This part holds a wrist joint's gear, motor and rear bearing in line and fixes them in a robot's forearm. One per robot, 100 a year.

Datum: seat of the gear's flange, z toward the output, mm.
- Gear: flange Ø70 × 6 with holes on a Ø63 circle every 30°; body Ø51, 14 deep; O-ring 51 × 1 under the flange.
- Stator Ø50, z −29.5 to −21.5; windings Ø46, 4 longer at each end.
- Bearing 20 × 27 × 4 at z −39.5 to −35.5; the gear alone locates the shaft lengthwise.
- Brake and circuit-board pillars on the rear face at z −41: six M2.5 on Ø43, every 60° from 30°.
- Motor plug 12 × 5.3 leaves rearward at radius 20, at 180°.
- Forearm: bore Ø56, face at z −4.5, eight M3 threads on Ø63, none at 0°, 90°, 180° or 270°.
- The turning link begins at z 6.5; outside diameter at most 74.
- Peak torque 36 N m.

Gear, stator and bearing must share one axis, so their bores are turned together in 6061-T6. Aluminium also leads the motor's heat into the forearm.

The bores step down from the mouth: 70.4 mm round the gear's flange, 51 for its body, 50.05 for the bonded stator, then 48. That last step is the shoulder on which the stator stops. Between stator and forearm the wall is 3 mm.

The bearing's bore ends at a 1 mm lip at z −40, half a millimetre behind the bearing. The bearing can settle where the shaft puts it and is then bonded.

The rear wall is 5 mm thick for the M2.5 threads. A 6 × 16 mm slot lets the motor's plug through.

The outer rim ends at z 6, 0.5 mm short of the turning link. Eight clearance holes take the screws into the forearm. The four places left over on the same circle are tapped M3 through 4.5 mm and hold the gear.

The model, in FreeCAD:

```python
"""Wrist housing."""

import math
import FreeCAD as App
import Part
from FreeCAD import Vector

CLEAR = {3: 3.4}
LEAD_IN = 0.5
PLAY = 0.04  # of a spigot in its bore
BRAKE_CIRCLE = 43
d, circle, barrel, body, depth = 74, 63, 56, 51, 14
motor, stack = 50, 8
GEAR_FLANGE = 6
WRIST_BAND = 4.5  # the wrist pitch shows only a narrow band
REAR_WALL = 5
PILLAR_CIRCLE = 43
BEARING_D = 27
BEARING_WIDTH = 4
LEAD_ANGLE, LEAD_SLOT, LEAD_SLOT_LENGTH = 180, 6, 16  # the motor's MR30 plug of 12 x 5.3 passes; its lead lies still there, in a glass-fibre sleeve
flange = d - 4
gear_input = -depth - 4  # end of the gear's input shaft
rotor_end = gear_input - stack - 5.5
stack_end = rotor_end + 2
wall = rotor_end - 4.5
back = wall - REAR_WALL
lead = motor / 2 - 5  # the motor's lead leaves straight under the windings, outside the rotor


def polar(radius, angle):
    return radius * math.cos(math.radians(angle)), radius * math.sin(math.radians(angle))


def ring(circle, count, start=0.0):
    """Points evenly spaced on a bolt circle."""
    return [polar(circle / 2, start + 360 * k / count) for k in range(count)]


def discs(d, z0, z1, points):
    """A cylinder from z0 to z1 at each point."""
    return [Part.makeCylinder(d / 2, z1 - z0, Vector(x, y, z0)) for x, y in points]


def turned(profile):
    """Revolves corners (diameter, z) about the z axis."""
    points = [Vector(diameter / 2, 0, z) for diameter, z in profile]
    section = Part.Face(Part.makePolygon(points + points[:1]))
    return section.revolve(Vector(0, 0, 0), Vector(0, 0, 1), 360)


PILLARS = ring(PILLAR_CIRCLE, 3, 90)


def link_screws():
    """Eight of the gear's twelve holes take screws into the link."""
    return [p for k, p in enumerate(ring(circle, 12)) if k % 3]


def brake_screws():
    return ring(BRAKE_CIRCLE, 3, 30)


def gear_screws():
    return ring(circle, 4)


def lead_slot(z0, z1):
    r = LEAD_SLOT / 2
    h = (LEAD_SLOT_LENGTH - LEAD_SLOT) / 2
    a, b = Vector(lead + r, -h, z0), Vector(lead + r, h, z0)
    c, e = Vector(lead - r, h, z0), Vector(lead - r, -h, z0)
    wire = Part.Wire([
        Part.LineSegment(a, b).toShape(),
        Part.Arc(b, Vector(lead, h + r, z0), c).toShape(),
        Part.LineSegment(c, e).toShape(),
        Part.Arc(e, Vector(lead, -h - r, z0), a).toShape(),
    ])
    solid = Part.Face(wire).extrude(Vector(0, 0, z1 - z0))
    return solid.rotated(Vector(0, 0, 0), Vector(0, 0, 1), LEAD_ANGLE)


band = WRIST_BAND
top = GEAR_FLANGE

# Outside from the back to the rim, and inside from the rim to the back
c, spigot, seal = LEAD_IN, barrel - PLAY, body + 2.8
outside = [
    (spigot - 2 * c, back), (spigot, back + c), (spigot, -band),
    (d - c, -band), (d, c / 2 - band), (d, top - c / 2), (d - c, top),
]
inside = [
    (flange + 0.4 + c, top), (flange + 0.4, top - c / 2), (flange + 0.4, 0),
    (seal, 0), (seal, -0.8), (body + 0.6, -0.8), (body, -1.1),
    (body, -depth - 1), (motor + 0.05, -depth - 2), (motor + 0.05, stack_end),
    (motor - 2, stack_end), (motor - 2, wall),
    (BEARING_D + 0.6, wall), (BEARING_D + 0.03, wall - 0.3),
    (BEARING_D + 0.03, wall - BEARING_WIDTH), (BEARING_D - 2, wall - BEARING_WIDTH),
    (BEARING_D - 2, back),
]

part = turned(outside + inside)
cuts = discs(CLEAR[3], -band, 0, link_screws())
cuts += discs(2.5, back, wall, brake_screws() + PILLARS)
cuts.append(lead_slot(back, wall))
cuts += discs(3, -band, 0, gear_screws())

result = part.cut(Part.makeCompound(cuts))
Part.show(result)
```
